This pin joins the forked end of a robot's levelling rod to its wrist. It is taken out whenever the wrist's motor is changed.

- Datum: the middle of the pin's length.
- Two ball bearings, bore 12 mm and 6 mm wide, have their outer faces at 55.5 mm each side. A loose sleeve lies between them.
- Outside each bearing a cap receives the pin's end in a 12 mm bore, 7 mm deep. An M6 screw through each cap must draw it against the bearing's inner ring.
- The screws reach in to 50 mm from the middle.
- The pin is pushed in from one side, through everything.
- Load from the rod: 0.8 kN, reversing, with up to 0.55 kN on one bearing.
- 150 a year; indoors.

Because the pin passes through both bearings from one side, it is one plain diameter: 11.98 mm, ground, which slides through 12 mm bores by hand.

It is 123 mm long. Each end stops 1 mm short of its cap's floor, so the screws press the caps on the bearings' inner rings and close the whole stack. A longer pin would meet the caps first and leave the bearings loose.

M6 threads, 15 mm deep, take the screws with about 11 mm engaged. They make the pin hollow under the bearings, which is its weakest section. There 0.55 kN at a lever of 6 mm gives 3.3 N m and 21 MPa, small for C45.

The ends have 1 mm chamfers to find the bores. The pin is turned, tapped, ground and blackened.

The model, in CadQuery:

```python
"""Yoke pin."""

import cadquery as cq

PITCH = {3: 0.5, 4: 0.7, 5: 0.8, 6: 1, 8: 1.25, 10: 1.5, 12: 1.75}
SLIP_PLAY = 0.02  # off shafts that are pushed through their bearings
PIN_SHORT = 1
YOKE_BEARING = (12, 24, 6)
YOKE_W = 54
YOKE_FLANGE = (26.5, 1.5)
YOKE_CAP_BORE_L = 7
YOKE_OUT = YOKE_W + YOKE_FLANGE[1]


def tapped(body, face, d, depth):
    """A blind thread in the middle of an end face, with the core hole three pitches deeper."""
    core = round(d - PITCH[d] + 0.01, 1)
    return (
        body.faces(face)
        .workplane(origin=(0, 0, 0))
        .cboreHole(core, d, depth, depth + 3 * PITCH[d])
    )


def shaft(d, length, screw, depth):
    """A pivot's shaft, centred on the origin along z, with a thread in each end."""
    body = (
        cq.Workplane("XY")
        .circle((d - SLIP_PLAY) / 2)
        .extrude(length / 2, both=True)
        .faces("<Z or >Z")
        .edges()
        .chamfer(1)
    )
    body = tapped(body, ">Z", screw, depth)
    return tapped(body, "<Z", screw, depth)


half = YOKE_OUT + YOKE_CAP_BORE_L - PIN_SHORT

result = shaft(YOKE_BEARING[0], 2 * half, 6, 15)
```
